- Main floor of a radio-controlled wooden tank kit. It ties the hull sides together and carries the motor, turret, switch, radio and cells.
- Datum: x right from the centre line, y forward from the drive axle, mm.
- Hull sides: 71 apart; slots 10.2 × 2.2 at y = 8 and 120, each with a 2 × 6 tapping screw through its middle.
- Motor cheeks, from below: tabs 10 × 2, long in y, at (±10.4, 13.2).
- Turret, from above: tabs 16 × 2, long in y, at (±21.25, 61) and (3.5, 59.5).
- Snap-in switch for a 2 mm panel: body 8.5 × 13.5 at (28.1, 98.6).
- 2 mm tapping screws from below, up to 15 N pull, long enough to pass the deck by up to 2.5: (−6, 118), (−29, 49.9), (−16, 67.5), (17.5, 84.5).
- Aerial of 0.5 wire, leaning back, at (−28.7, 17); its flat hook, 2.5 along y, must pass.
- Room: y = −15 to 136.4.
- Dry indoor use; 20,000 a year.

Everything mates in one plane, so the deck is a flat plate, laser-cut from plywood. The switch's snaps set the thickness at 2 mm.

The plate is 71 × 148, which fills the space between the sides and stops 0.4 short of the front limit. Four tabs, 10 wide, enter the sides' slots. They reach only 1.8, so the screw head pulls on the side and not on the tab's end. Each tab has a 1.3 slit running 5 behind its shoulder, and the 2 mm screw cuts its thread in there.

Slots for the cheeks and the turret are 0.2 over their tabs both ways, and the switch opening is 8.7 × 13.7. The aerial's slot is 1.8 × 6.5, long in y because the hook lies that way and the whip leans.

The four screws from below get 1.5 pilot holes. They bite in just 2 mm of wood. I estimate 50 N of hold against 15 N, provided they are tightened with the fingers. Their sharp points stand out on top, by 2.5 at (−6, 118), and the kit has nothing yet that keeps a finger off them. Before the deck is made, the kit's designer must add four ABS caps to glue over them, 4 across and 4 high, the top edge rounded by 0.5, with a blind hole 2.2 wide and 3 deep, which leaves 0.5 over the longest point. The deck gives each cap flat wood to stand on. The builder glues them on once the screws are tight, two of them through the turret's open lid. They can't be wider: the turret's front wall leans back over the point at (17.5, 84.5), and clears such a cap by 0.3. The rear corners are rounded to 5.

The model, in FreeCAD:

```python
"""Deck."""

import FreeCAD as App
import Part
from FreeCAD import Vector

PLY = 2
TAB, WIDE_TAB = 10, 16
TAB_REACH, TAB_LEAD = PLY - 0.2, 0.4  # a tab ends below the face, so that the screw draws its shoulder tight
SLOT_PLAY = 0.2  # along the tab and through its thickness: the screw makes the joint
SLOT = PLY + SLOT_PLAY
SLIT, SLIT_DEPTH = 1.3, 5
SCREW_PILOT = 1.5  # right through: the screws' points need caps on top, which the kit has yet to gain
HULL_INSIDE = 71
TAIL_Y, DECK_FRONT, DECK_CORNER = -12, 136, 5
DECK_TABS = (8, 120)
GEARBOX_WIDTH = 18.8
CHEEK_X, CHEEK_TAB_Y = (GEARBOX_WIDTH + PLY) / 2, 13.2
TURRET_INSIDE = 40.5
TURRET_Y = 61
TURRET_FACE = TURRET_INSIDE / 2 + PLY
BARREL_D = 5
SUPPORT_Y = 59.5
SUPPORT_X = (BARREL_D + PLY) / 2
SWITCH_AT = (28.1, 98.6)
SWITCH_BODY = (8.5, 13.5)
HOLDER_AT = (-6, 118)
BOARD_Y = 78.5
BOARD_HOLES = ((16, -11), (-17.5, 6))
WIRE_D, WIRE_BEND = 0.5, 1
HOOK_LENGTH, HOOK_TURN = 2, 210
ANTENNA_SLOT_AT, ANTENNA_SLOT = (-28.7, 17), (1.8, 6.5)
MAST_LENGTH, MAST_LEAN, MAST_SWAY, MAST_FOOT = 151, 20, 6, (-28.9, 18.6)
COIL_R, COIL_PITCH, COIL_TURNS, COIL_LEAD, ROOT_LEG, ROOT_SKEW = 1.6, 0.7, 14, 9.5, 10, 4
EYE_R, EYE_TURN = 1.4, 300
TURRET_FEET = [(TURRET_FACE - PLY / 2, TURRET_Y), (PLY / 2 - TURRET_FACE, TURRET_Y), (SUPPORT_X, SUPPORT_Y)]


def block(at, width, length):
    """A box through the ply, centred on a point of the plan."""
    return Part.makeBox(width, length, PLY, Vector(at[0] - width / 2, at[1] - length / 2, 0))


def split_tabs(places, width=TAB):
    """A tab and its slit at each (point on the shoulder, direction)."""
    half = width / 2
    outline = [
        Vector(0, -half, 0), Vector(TAB_REACH - TAB_LEAD, -half, 0), Vector(TAB_REACH, TAB_LEAD - half, 0),
        Vector(TAB_REACH, half - TAB_LEAD, 0), Vector(TAB_REACH - TAB_LEAD, half, 0), Vector(0, half, 0)]
    tab = Part.Face(Part.makePolygon(outline + outline[:1])).extrude(Vector(0, 0, PLY))
    slit = Part.makeBox(SLIT_DEPTH + PLY, SLIT, PLY, Vector(-SLIT_DEPTH, -SLIT / 2, 0))
    spots = [App.Placement(Vector(x, y, 0), App.Rotation(Vector(0, 0, 1), angle)).toMatrix() for (x, y), angle in places]
    return [tab.transformed(spot) for spot in spots], [slit.transformed(spot) for spot in spots]


def both_edges(width, y=0):
    return [((width / 2, y), 0), ((-width / 2, y), 180)]


HOOK = [("FEED", 2 * WIRE_D), *[("BEND", HOOK_TURN / 2, WIRE_BEND, 0)] * 2, ("FEED", HOOK_LENGTH), ("BEND", MAST_LEAN, WIRE_BEND, 0)]
EYE = [("BEND", EYE_TURN / 2, EYE_R, 0)] * 2  # hook and eye are each curled in two strokes
ANTENNA_MOVES = [
    *HOOK, ("FEED", MAST_LENGTH),
    ("BEND", 90 - MAST_LEAN, WIRE_BEND, 0), ("FEED", COIL_LEAD), ("TURN", 90 - MAST_SWAY), ("BEND", 90, WIRE_BEND, 0), ("TURN", 90),
    ("BEND", 360 * COIL_TURNS, COIL_R, COIL_PITCH), ("TURN", 90), ("BEND", 90 + ROOT_SKEW, WIRE_BEND, 0), ("FEED", ROOT_LEG), *EYE]


def antenna_path():
    """The end of each feed and bend of the wire's centre line, and the centre of the last bend.

    The wire runs from the origin along -z; the first bend goes toward +y.
    """
    at, heading, toward = Vector(0, 0, 0), Vector(0, 0, -1), Vector(0, 1, 0)
    turned = lambda v, about, angle: App.Rotation(about, angle).multVec(v)
    ends, centre = [], None
    for word, amount, *rest in ANTENNA_MOVES:
        if word == "TURN":
            toward = turned(toward, heading, amount)
            continue
        if word == "FEED":
            at = at + heading * amount
        else:
            (radius, pitch), axis = rest, heading.cross(toward)
            centre = at + toward * radius
            heading, toward = turned(heading, axis, amount), turned(toward, axis, amount)
            at = centre - toward * radius + axis * (pitch * amount / 360)
        ends.append(at)
    return ends, centre


ANTENNA_ENDS, EYE_CENTRE = antenna_path()
ANTENNA_TILT = App.Rotation(Vector(0, 1, 0), MAST_SWAY) * App.Rotation(Vector(1, 0, 0), -HOOK_TURN)
EYE_OFFSET = ANTENNA_TILT.multVec(EYE_CENTRE - ANTENNA_ENDS[len(HOOK) + 1])  # from the mast's foot
ANTENNA_SCREW = (MAST_FOOT[0] + EYE_OFFSET.x, MAST_FOOT[1] + EYE_OFFSET.y)
BOARD_SCREWS = [(-x, BOARD_Y + y) for x, y in BOARD_HOLES]

tabs, slits = split_tabs([place for y in DECK_TABS for place in both_edges(HULL_INSIDE, y)])

deck = Part.makeBox(HULL_INSIDE, DECK_FRONT - TAIL_Y, PLY, Vector(-HULL_INSIDE / 2, TAIL_Y, 0))
tail_corners = [e for e in deck.Edges if e.BoundBox.ZLength > PLY / 2 and abs(e.CenterOfMass.y - TAIL_Y) < 0.01]
deck = deck.makeFillet(DECK_CORNER, tail_corners)
deck = deck.multiFuse(tabs).removeSplitter()

cuts = list(slits)
for at in ((CHEEK_X, CHEEK_TAB_Y), (-CHEEK_X, CHEEK_TAB_Y)):
    cuts.append(block(at, SLOT, TAB + SLOT_PLAY))
for at in TURRET_FEET:
    cuts.append(block(at, SLOT, WIDE_TAB + SLOT_PLAY))
cuts.append(block(SWITCH_AT, SWITCH_BODY[0] + SLOT_PLAY, SWITCH_BODY[1] + SLOT_PLAY))
cuts.append(block(ANTENNA_SLOT_AT, *ANTENNA_SLOT))
for x, y in (HOLDER_AT, ANTENNA_SCREW, *BOARD_SCREWS):
    cuts.append(Part.makeCylinder(SCREW_PILOT / 2, PLY, Vector(x, y, 0)))

result = deck.cut(cuts).removeSplitter()
Part.show(result)
```
